- Job: the rear half of a glass clamp at a doorway corner, drawn towards a front casting by four M6 screws of 6 kN each.
- Datum: x from the arm's free end, y towards the door, z = 0 on the glass side, positive to the rear.
- Screws: countersunk heads, 13.4 mm across, sit here at (17, 16), (108, 15) and (204, 89). The screw at (204, 16) comes from the front and threads in here. Bushes of 15.2 mm bore surround all four.
- Glass: an overpanel along the arm, its edge at y 53, and a sidelight along the leg, its edge at x 168, both 10 or 12 mm thick. The screws pass 20 mm holes, at x 108 a notch. Gaskets of 1 mm, two on each face of 10 mm glass and one on 12 mm, keep the castings 14 mm apart.
- Pivot carrier: a bar 86 mm long at y 31.5 to 50.5, standing to z 4.2, its screw heads to z 6.9. It slides 16 mm, centred on x 108, and must come out rearwards.
- Cover: L of 218 × 110, arm 53, leg 50, 0.8 sheet, inner face at z 9. Three 8 mm square foam pads, squeezed to 1 mm, sit at (25, 26), (193, 26), (209, 102). Plungers 4 × 10.7, collars 4.6 × 0.9, sit at z 4.25: one in each end of the arm (x 0 and 218) at y 26.5, and one in the leg's end at x 193.
- 20,000 a year.

Four screws bend this plate over the glass, and the carrier takes a large bite out of its arm. The notch must be 86 + 16 mm long plus 1.2 mm at each end, 104.4 mm in all. That leaves a strip about 29 mm wide, which carries the screw at x 108.

The plate is therefore 8.5 mm deep in die-cast A380, with 5 mm webs and 3 mm ribs, and solid round the screws. The cells are cored from the cover side, so the glass side stays flat for the gaskets.

Each screw passes a boss 13 mm across and 5 mm high, which leaves 1.1 mm of play in its bush. The 14 mm countersinks take the heads just below the surface, clear of the cover. Pad seats are 0.5 mm deep. The outside has 2° of draft; countersinks, thread and plunger holes are machined in a jig after the black powder coat.

CAD program (CadQuery, mm):

```python
"""Counter plate.

Built with z positive to the rear, as in the brief. Those axes are left-handed, so the last line mirrors the part:
in the result the cover side lies at z = -8.5 and the bosses point to positive z.
"""

import cadquery as cq

LENGTH, HEIGHT = 218, 110
ARM, LEG = 53, 50
LEG_X = LENGTH - LEG  # the sidelight's edge
CORNER_R = 3.5
SHEET = 0.8
SLEEVE_D = 4
SLEEVE_DRILL = 12
COLLAR_T = 0.9
COLLAR_HOLE = 4.7
PLATE = 8.5
PIVOT_FAR = 65  # from the sidelight's edge
PIVOT_NEAR, PIVOT_SPARE = 55, 3
MID_X = LEG_X - (PIVOT_FAR + PIVOT_NEAR) / 2
TRAVEL = PIVOT_FAR - PIVOT_NEAR + 2 * PIVOT_SPARE
BAR_TOP = ARM - 2.5
BAR_L = 86
BAR_H = 19
BAR_FOOT = BAR_TOP - BAR_H
HOLE_UP, HOLE_IN, HOLE_SPAN, HOLE_END = 37, 36, 73, 17  # from the panes' edges, between holes, from the arm's end
NOTCH_UP = 38  # the screw by the pivot passes through a round notch, 20 wide, in the overpanel's cut-out
AT_ARM = (HOLE_END, ARM - HOLE_UP)
AT_CORNER = (LEG_X + HOLE_IN, ARM - HOLE_UP)
AT_LEG = (LEG_X + HOLE_IN, ARM - HOLE_UP + HOLE_SPAN)
AT_PIVOT = (MID_X, ARM - NOTCH_UP)
FROM_REAR, FROM_FRONT = [AT_ARM, AT_PIVOT, AT_LEG], [AT_CORNER]
CLAMP_D = 6
CLAMP_HOLE = 6.6
SINK_D = 14
BOSS_D, BOSS_H = 13, 5  # on both castings; they carry the gaskets and bushes, and never meet
INSET = SHEET + 0.4
PLATE_CROOK_R = 2
WEB = 5
RIB = 3
CELL_R = 2.5
ROOT_R = 0.8
DRAFT = 2
CELL_DRAFT = 5
CARRIER_ROOM = 1.2
NOTCH_R = 3
END_CELLS = [(5, 41, 32, 48, 2), (31, 88, 5, 26, 3), (128, 185, 5, 26, 3), (165, 202, 32, 48, 2),
             (173, 202, 51, 74, 2), (173, 189, 77, 105, 1)]
PLATE_CELLS = END_CELLS + [(44, 52, 32, 48, 1)]
PAD_W = 8
PAD_SEAT = 0.5
PADS = [(25, 26), (193, 26), (209, 102)]
STUDS = [cq.Plane((0, ARM / 2, PLATE / 2), normal=(-1, 0, 0)),
         cq.Plane((LENGTH, ARM / 2, PLATE / 2), normal=(1, 0, 0)),
         cq.Plane((LEG_X + LEG / 2, HEIGHT, PLATE / 2), normal=(0, 1, 0))]


def outline(inset, crook):
    """The L, set in from the outside of the covers."""
    low, right, top, arm, leg = inset, LENGTH - inset, HEIGHT - inset, ARM - inset, LEG_X + inset
    return (
        cq.Sketch()
        .polygon([(low, low), (right, low), (right, top), (leg, top), (leg, arm), (low, arm), (low, low)])
        .vertices("<X or >X or >Y")
        .fillet(CORNER_R - inset)
        .reset()
        .vertices(cq.selectors.NearestToPointSelector((leg, arm, 0)))
        .fillet(crook)
        .reset()
    )


def cells(rows, depth, draft):
    """The hollows that the die sinks from the cover side, with ribs between them."""
    plan = cq.Sketch()
    for left, right, bottom, top, count in rows:
        pitch = (right - left + RIB) / count
        centres = [(left + (i + 0.5) * pitch - RIB / 2, (bottom + top) / 2) for i in range(count)]
        plan = plan.push(centres).rect(pitch - RIB, top - bottom).reset()
    plan = plan.vertices().fillet(CELL_R).reset()
    return (
        cq.Workplane("XY", origin=(0, 0, PLATE))
        .placeSketch(plan)
        .extrude(-depth, taper=draft)
        .edges("<Z")
        .fillet(ROOT_R)
    )


def clamp_plate(tapped, sunk, drilled):
    """What both castings share: the plate, seats for the pads, bosses with threads or behind countersinks, stud holes."""
    cover_side = cq.Workplane("XY", origin=(0, 0, PLATE))
    pads = (
        cq.Sketch()
        .push(PADS)
        .rect(PAD_W + 2 * PAD_SEAT, PAD_W + 2 * PAD_SEAT)
        .reset()
        .vertices()
        .fillet(CELL_R)
        .reset()
    )
    seats = cover_side.placeSketch(pads).extrude(-PAD_SEAT, taper=CELL_DRAFT)
    bosses = cq.Workplane("XY").pushPoints(tapped + sunk).circle(BOSS_D / 2).extrude(-BOSS_H, taper=DRAFT)
    plate = (
        cq.Workplane("XY")
        .placeSketch(outline(INSET, PLATE_CROOK_R))
        .extrude(PLATE, taper=DRAFT)
        .edges(">Z")
        .fillet(ROOT_R)
        .cut(seats)
        .union(bosses)
        .edges("<Z")
        .fillet(ROOT_R)
    )
    glass_side = plate.faces("|Z").filter(lambda f: abs(f.Center().z) < 1).val()
    roots = [edge for wire in glass_side.innerWires() for edge in wire.Edges()]
    plate = plate.newObject(roots).fillet(ROOT_R)
    if drilled:
        plate = (
            plate.copyWorkplane(cover_side)
            .pushPoints(tapped)
            .hole(CLAMP_D)
            .pushPoints(sunk)
            .cskHole(CLAMP_HOLE, SINK_D, 90)
        )
        for stud in STUDS:
            plate = (
                plate.copyWorkplane(cq.Workplane(stud))
                .pushPoints([(0, 0)])
                .cboreHole(SLEEVE_D, COLLAR_HOLE, INSET + COLLAR_T, INSET + SLEEVE_DRILL)
            )
    return plate


drilled = True

notch = (
    cq.Sketch()
    .push([(MID_X, BAR_FOOT - CARRIER_ROOM + BAR_H)])
    .rect(BAR_L + TRAVEL + 2 * CARRIER_ROOM, 2 * BAR_H)
    .reset()
    .vertices()
    .fillet(NOTCH_R)
    .reset()
)

plate = (
    clamp_plate(FROM_FRONT, FROM_REAR, drilled)
    .cut(cq.Workplane("XY").placeSketch(notch).extrude(PLATE, taper=-DRAFT))
    .cut(cells(PLATE_CELLS, PLATE - WEB, CELL_DRAFT))
)

result = plate.mirror("XY")
```
